The front wheel of a riderless bicycle turns on this hub, two of which are made a year. Measured from the wheel's middle plane, two sealed bearings of 12 × 28 × 8 mm have their outer faces 39 mm to each side, on an axle that is 15 mm thick between them. A brake disc with six M5 screws on a 44 mm circle sits on the left, its mounting face at 39.5 mm. The rim's bed lies at 268 mm radius and is held by 32 bent-head spokes of 2 mm, half to each side, crossed three times. The fork's legs come to within 46 mm of the middle plane. Hard braking brings 65 N m from the disc to the rim.

Everything about this part is round except its holes, so it is turned from 6061 bar, then drilled and tapped. The bearing seats are 27.98 mm, a light press, and a 20 mm bore between them clears the axle by 2.5 mm.

The spoke flanges stand 23.6 mm to each side. Keeping them symmetrical, although the disc is on one side only, gives both sides the same spoke length and tension. They are 68 mm across and 3.2 mm thick, with sixteen 2.6 mm holes each on a 58 mm circle. Braking changes each spoke's pull by about 65/0.029/32 = 70 N.

The disc's flange is 54 mm across and 8 mm thick, which gives the M5 screws thread right through. Each carries 65/0.022/6 = 490 N. Between the spoke flanges the body is turned down to 26 mm, a 3 mm wall, to save weight.

CAD program (FreeCAD, mm):

```python
"""Front hub."""

import math
import FreeCAD as App
import Part
from FreeCAD import Vector

BEARING_PRESS = 0.02  # N7 housings
SEAT_28 = (28 - BEARING_PRESS) / 2  # radius of the seats for 6001 and 6902 bearings
SPOKE_HOLE = 2.6
FLANGE_T = 3.2
SPOKE_COUNT, SPOKE_RADIUS, SPOKE_FLANGE, SPOKE_CROSSES = 32, 29, 23.6, 3
DISC_PCD = 44
FRONT_DISC = 39.5
DISC_FLANGE = 8
HUB_END = 39
HUB_FLANGE_D = 68
Z = Vector(0, 0, 1)


def sin(angle):
    return math.sin(math.radians(angle))


def cos(angle):
    return math.cos(math.radians(angle))


def polar(r, angle, z=0):
    return Vector(r * cos(angle), r * sin(angle), z)


def half_section(*points):
    """Half the section of a round piece, as (radius, z) or (radius, z, chamfer)."""
    corners = []
    for k, p in enumerate(points):
        here = Vector(p[0], 0, p[1])
        if len(p) > 2:
            for q in (points[k - 1], points[(k + 1) % len(points)]):
                corners.append(here + (Vector(q[0], 0, q[1]) - here).normalize() * p[2])
        else:
            corners.append(here)
    return Part.Face(Part.makePolygon(corners + corners[:1]))


def lacing():
    """Places of the spokes, in the wheel; the valve stands on +x."""
    spokes = []
    for k in range(SPOKE_COUNT):
        flange, lead = (1, -1)[k % 2], (1, -1)[k // 2 % 2]
        angle = (k + 0.5) * 360 / SPOKE_COUNT
        spokes.append(polar(SPOKE_RADIUS, angle + lead * SPOKE_CROSSES * 720 / SPOKE_COUNT, flange * SPOKE_FLANGE))
    return spokes


def spoke_holes(spokes):
    return [Part.makeCylinder(SPOKE_HOLE / 2, FLANGE_T, p - Z * (FLANGE_T / 2)) for p in spokes]


DISC_BOLTS = [polar(DISC_PCD / 2, 60 * k) for k in range(6)]
FRONT_HUB_HOLES = spoke_holes(lacing()) + [Part.makeCylinder(5 / 2, DISC_FLANGE, p + Z * FRONT_DISC, -Z) for p in DISC_BOLTS]

inner, outer, f = SPOKE_FLANGE - FLANGE_T / 2, SPOKE_FLANGE + FLANGE_T / 2, HUB_FLANGE_D / 2
section = half_section((SEAT_28, -HUB_END, 0.5), (18, -HUB_END, 1), (18, -outer), (f, -outer), (f, -inner), (13, -inner), (13, inner), (f, inner), (f, outer), (18, outer),
                       (18, FRONT_DISC - DISC_FLANGE), (27, FRONT_DISC - DISC_FLANGE), (27, FRONT_DISC, 0.5), (SEAT_28, FRONT_DISC, 0.5),
                       (SEAT_28, HUB_END - 8), (10, HUB_END - 8), (10, 8 - HUB_END), (SEAT_28, 8 - HUB_END))
hub = section.revolve(Vector(0, 0, 0), Z, 360)

result = hub.cut(FRONT_HUB_HOLES)
Part.show(result)
```
